The lower half of a drone's body keeps rain off the frame and lets cooling air through. 60 a year. Datum: body centre, z = 0 at the seam with the upper half.

- Seam outline: radius 478, with six stubs at 30, 90, 150, 210, 270 and 330°. Stub half widths: 80 at radius 380, 69 at 480, 61 at 550, 56.5 at 620.
- Sleeves take over at radius 620, where the stub is 60 deep.
- Inside: a frame to radius 403 at z = -92; a 100 mm tube in each stub, its axis at z = -33 at radius 261 and -5 at radius 620.
- Eight 18 mm posts pass down to z = -160 at (±235, ±95), (175, ±78) and (-125, ±78).
- Two 80 mm square fans stand inside at (-95, ±152), with M4 threads at ±35.75. Air leaves at (120, ±152).
- Leads pass at (-70, 20) and (-195, -135), in grommets for 16 mm holes.
- Outdoors, -10 to 50 °C; carries no flight load.

With no flight load and only 60 a year, a shell 1.24 m across its stubs suits vacuum-formed ABS: one simple tool, then a router. Walls and stubs close inward from the seam, so the shell comes off its tool. The skin is 2.1 mm.

The belly lies 156 mm below the seam and is flat to a radius of 264. That just holds the leg posts' holes, whose far edges reach 263, so all eight 19 mm holes are cut in a flat face. The posts stand 4 mm proud.

Each fan and each outlet gets a grille of seven 6 mm slots, 44 to 74 long, which open about 25 cm². Fan screws pass 4.5 mm holes. Two 6 mm drains at (0, ±200) let water out of the flat. The stubs blend into the body on 22 mm radii and are trimmed at 620 for the sleeves. Paint covers the outside.

The model, in build123d:

```python
"""Lower shell."""

import functools
import math
from build123d import *

CUT = Mode.SUBTRACT
UP = (0, 0, 1)
CLEAR = {3: 3.4, 4: 4.5, 5: 5.5, 6: 6.6, 8: 9}  # clearance holes, ISO 273
BOND = 0.15
piece = functools.cache


def sin(angle):
    return math.sin(math.radians(angle))


def cos(angle):
    return math.cos(math.radians(angle))


def tan(angle):
    return math.tan(math.radians(angle))


def polar(r, angle, *z):
    return (r * cos(angle), r * sin(angle), *z)


def grid(x, y, about=(0, 0)):
    return [(about[0] + i * x, about[1] + j * y) for i in (-1, 1) for j in (-1, 1)]


AZIMUTHS = [30 + 60 * k for k in range(6)]
SEAM_Z, BODY_R, SKIN = 777, 478, 2.1
DOME_ARCS = [(60, 52), (300, 13), (900, 7.5)]  # radius and turn of each arc, from the seam inward
BELLY_ARCS = [(113, 45), (262, 25), (250, 20)]
STUB_ROWS = [(380, 80, 58, 88), (480, 69, 55, 80), (550, 61, 53, 69), (604, 57, 53, 61.2), (620, 56.5, 53, 60), (636, 56.2, 53, 59.2)]  # radius, half width, above and below the seam
STUB_BLEND = 22
STUB_R = 620
LIP_R, LIP_H, LIP_LEAN = 253.5, 7.5, 10  # rain lip of the upper half, not used here
BELLY_Z = SEAM_Z - sum(r * (sin(a + t) - sin(a)) for (r, t), a in zip(BELLY_ARCS, (0, BELLY_ARCS[0][1], BELLY_ARCS[0][1] + BELLY_ARCS[1][1])))
GROMMETS = [(-70, 20), (-195, -135)]
GROMMET_D = 16
DRAINS, DRAIN_D = [(0, -200), (0, 200)], 6
FANS, OUTLETS = [(-95, 152), (-95, -152)], [(120, 152), (120, -152)]  # cooling air comes in and leaves through grilles in the belly
FAN_SCREWS = grid(35.75, 35.75)
GRILLE_SLOT = 6
GRILLE_PITCH = 10
GRILLE_LENGTHS = (44, 62, 72, 74, 72, 62, 44)
POST_HOLE = 19
LEG_X = 235
LEG_BOLT_Y = 95
BOX_X = 25
BOX_BOLTS = grid(150, 78)


def outline(points):
    """A face through (x, y) or (x, y, corner radius)."""
    face = Face(Wire.make_polygon([p[:2] for p in points]))
    for x, y, r in (p for p in points if len(p) > 2):
        face = face.fillet_2d(r, [face.vertices().sort_by_distance((x, y))[0]])
    return face if face.normal_at().Z > 0 else -face


def half(points):
    """The half section (radius, z) of a round piece."""
    return Plane.XZ * outline(points)


def arc_chain(start, heading, arcs):
    """Tangent arcs (radius, turn), one after the other."""
    edges, here, way = [], Vector(start), Vector(polar(1, heading))
    for radius, turn in arcs:
        edges.append(JernArc(here, way, radius, turn, mode=Mode.PRIVATE).edge())
        here, way = edges[-1] @ 1, edges[-1] % 1
    return edges


def closed(edges, *points):
    """The half section inside a chain of arcs and the corners that lead back to its start."""
    corners = [edges[-1] @ 1, *map(Vector, points), edges[0] @ 0]
    return Plane.XZ * Face(Wire([*edges, *(Edge.make_line(a, b) for a, b in zip(corners, corners[1:]) if (a - b).length > 1e-6)]))


def holes(points, d):
    return Sketch([Face(Wire.make_circle(d / 2, Plane((x, y, 0)))) for x, y in points])


def meridian(side, wall):
    return arc_chain((BODY_R - wall, 0), 90 * side, [(r - wall, side * turn) for r, turn in (DOME_ARCS if side > 0 else BELLY_ARCS)])


def stub_arc(row, side, wall):
    """Half an ellipse over or under the seam."""
    x, w, h = row[0], row[1] - wall, side * (row[2 if side > 0 else 3] - wall)
    return Edge.make_bezier((x, w, 0), (x, w, 2 * h), (x, -w, 2 * h), (x, -w, 0), weights=[1, 1 / 3, 1 / 3, 1])


@piece
def hull(side, wall):
    """The body and its six stubs above (1) or below (-1) the seam, as a solid that lies wall inside the skin."""
    arcs = meridian(side, wall)
    top = (arcs[-1] @ 1).Y
    halves = [stub_arc(row, side, wall) for row in STUB_ROWS]
    stub = Solid.make_loft([Wire([e, Edge.make_line(e @ 1, e @ 0)]) for e in halves])
    with BuildPart() as p:
        revolve(closed(arcs, (0, top), (0, 0)), Axis.Z)
        add([stub.rotate(Axis.Z, a) for a in AZIMUTHS])
        roots = [e for e in p.edges() if e.geom_type == GeomType.BSPLINE and math.hypot((e @ 0.5).X, (e @ 0.5).Y) < BODY_R and abs((e @ 0.5).Z) > 1]
        fillet(roots, STUB_BLEND + wall)
        if side > 0:
            r, high = LIP_R - wall * tan(45 - LIP_LEAN / 2), LIP_H + 8 + 2 * wall
            revolve(half([(0, top), (0, top + high), (r - high * tan(LIP_LEAN), top + high), (r, top, 3 + wall), (r + 8, top), (r + 8, top - 5), (0, top - 5)]), Axis.Z)
    return p.part


LEG_POSTS = grid(LEG_X, LEG_BOLT_Y)
POSTS = LEG_POSTS + [(BOX_X + x, y) for x, y in BOX_BOLTS]
FAN_SPOTS = [(x + u, y + v) for x, y in FANS for u, v in FAN_SCREWS]
GRILLE_SLOTS = [(x, y + (k - len(GRILLE_LENGTHS) // 2) * GRILLE_PITCH, length) for x, y in FANS + OUTLETS for k, length in enumerate(GRILLE_LENGTHS)]


@piece
def make_lower_shell():
    with BuildPart() as p:
        add(hull(-1, 0))
        add(hull(-1, SKIN), mode=CUT)
        split(bisect_by=Plane.XY.offset(-BOND / 2), keep=Keep.BOTTOM)
        with PolarLocations(STUB_R + 20, 6, AZIMUTHS[0]):
            Box(40, 140, 160, mode=CUT)
        for points, d in ((POSTS, POST_HOLE), (GROMMETS, GROMMET_D), (DRAINS, DRAIN_D), (FAN_SPOTS, CLEAR[4])):
            extrude(holes(points, d), BELLY_Z - SEAM_Z - 1, dir=UP, mode=CUT)
        with BuildSketch():
            for x, y, length in GRILLE_SLOTS:
                with Locations((x, y)):
                    SlotOverall(length, GRILLE_SLOT)
        extrude(amount=BELLY_Z - SEAM_Z - 1, mode=CUT)
    return p.part


result = make_lower_shell()
```
